Each driven wheel of a rover hangs on a sealed double-row bearing, 35 x 55 x 20 mm, and this part holds that bearing and the wheel's reducer on the end of an axle tube; 400 are needed a year, for outdoor use. Measured outward from the reducer's face, the reducer has a pilot of 60 mm, 3 mm long, and four M6 threads on a 70 mm circle; the tube's end is at 6 mm, with an 84 mm bore and four M8 threads on a 108 mm circle; the bearing lies from 8.5 to 28.5 mm. The hub is pressed into the bearing before the reducer is screwed on: its 41 mm neck passes through, and its 92 mm flange, which turns at 32.5 mm, has four 11 mm holes on a 70 mm circle to let the reducer's screws in. From 10.5 mm outward the wheel's rim turns round the part with a 126 mm bore. A shock on the tyre brings 2,550 N at 48.5 mm.

The bearing takes the whole wheel load, and the reducer's shaft has to run true to it. So the reducer's 60 mm recess and the bearing seat are turned in one chucking, from 6061-T6 bar, which stays bare.

The shock acts 30 mm outside the bearing's middle and tilts it with 2,550 × 0.030 = 77 N m, which two rows in angular contact can take.

The bearing goes in from the reducer's side. A lip with a 50 mm bore stops it outward and clears the hub's neck. A circlip in a 58 mm groove holds it inward.

A flange 122 mm across and 10 mm thick lies on the tube's end, with four 9 mm holes for M8. It clears the turning rim by 2 mm a side. The 83.5 mm spigot enters the tube with 0.25 mm to spare a side.

The reducer's M6 screws go in from outside, through the holes in the hub's flange. Their heads sink 7 mm into 11 mm counterbores, and the body ends at 31 mm, 1.5 mm short of the turning flange.

The model, in build123d:

```python
"""Bearing carrier. z runs outward from the reducer's face. Its bearing takes the wheel's whole load and tilt, between the lip and a circlip."""

import math
from build123d import *

Z = Vector(0, 0, 1)
CUT = Mode.SUBTRACT
CLEAR = {3: 3.4, 4: 4.5, 5: 5.5, 6: 6.6, 8: 9, 16: 16.4, 20: 20.5}
LEAD_IN = 0.5
SNUG = 0.006  # a side, where both rings of a thin bearing are pressed
DRIVE_GEAR = dict(d=80, length=100, pilot=60, pilot_l=3, collar=25, collar_l=6, shaft=20, tip=40, key=6, screw=6, pcd=70)
TUBE_BORE = 84
TUBE_PCD = 108
TUBE_SCREW = TUBE_PCD / 2 * math.cos(math.radians(45))
CARRIER_SPIGOT, CARRIER_T, CARRIER_L, CARRIER_SINK = 6, 16, 31, 7
REAR_SEAT = 55
REAR_BEARING_W = 20
REAR_BEARING_Z = 8.5
BORE_CLIP = (58, 2.15, 2)


def bosses(d, points, along, length, mode=Mode.ADD):
    add([Solid.make_cylinder(d / 2, length, Plane(origin=point, z_dir=along)) for point in points], mode=mode)


def holes(d, points, along, depth):
    bosses(d, points, along, depth, CUT)


def turned(profile, mode=Mode.ADD):
    """Revolves a profile of (radius, z) about z."""
    with BuildSketch(Plane.XZ) as sketch:
        Polygon(*profile, align=None)
    revolve(sketch.sketch, Axis.Z, mode=mode)


def ring(bore, d, z0, z1, mode=Mode.ADD):
    turned([(bore / 2, z0), (d / 2, z0), (d / 2, z1), (bore / 2, z1)], mode)


def circle(pcd, count, z=0, start=0):
    """The points of a bolt circle."""
    angles = [math.radians(start + 360 * k / count) for k in range(count)]
    return [(pcd / 2 * math.cos(a), pcd / 2 * math.sin(a), z) for a in angles]


def square(half, z=0):
    return [(x, y, z) for x in (-half, half) for y in (-half, half)]


CARRIER_SEAT, CARRIER_BORE, SPIGOT_R = REAR_BEARING_Z + REAR_BEARING_W, REAR_SEAT / 2 - SNUG, TUBE_BORE / 2 - 0.25
CARRIER = [(CARRIER_BORE + LEAD_IN, 3.5), (30, 3.5), (30, LEAD_IN), (30 + LEAD_IN, 0), (SPIGOT_R - LEAD_IN, 0), (SPIGOT_R, LEAD_IN), (SPIGOT_R, CARRIER_SPIGOT), (60.5, CARRIER_SPIGOT), (61, CARRIER_SPIGOT + LEAD_IN),
           (61, CARRIER_T - LEAD_IN), (60.5, CARRIER_T), (44, CARRIER_T), (44, CARRIER_L - 1), (43, CARRIER_L), (25, CARRIER_L), (25, CARRIER_SEAT), (CARRIER_BORE, CARRIER_SEAT), (CARRIER_BORE, 3.5 + LEAD_IN)]
CARRIER_GROOVE = (REAR_BEARING_Z - BORE_CLIP[1], REAR_BEARING_Z)

with BuildPart() as carrier:
    turned(CARRIER)
    ring(0, BORE_CLIP[0], *CARRIER_GROOVE, CUT)
    holes(CLEAR[8], square(TUBE_SCREW), Z, CARRIER_T)
    holes(CLEAR[6], circle(DRIVE_GEAR["pcd"], 4, 0, 45), Z, CARRIER_L)
    holes(11, circle(DRIVE_GEAR["pcd"], 4, CARRIER_L, 45), -Z, CARRIER_SINK)

result = carrier.part
```
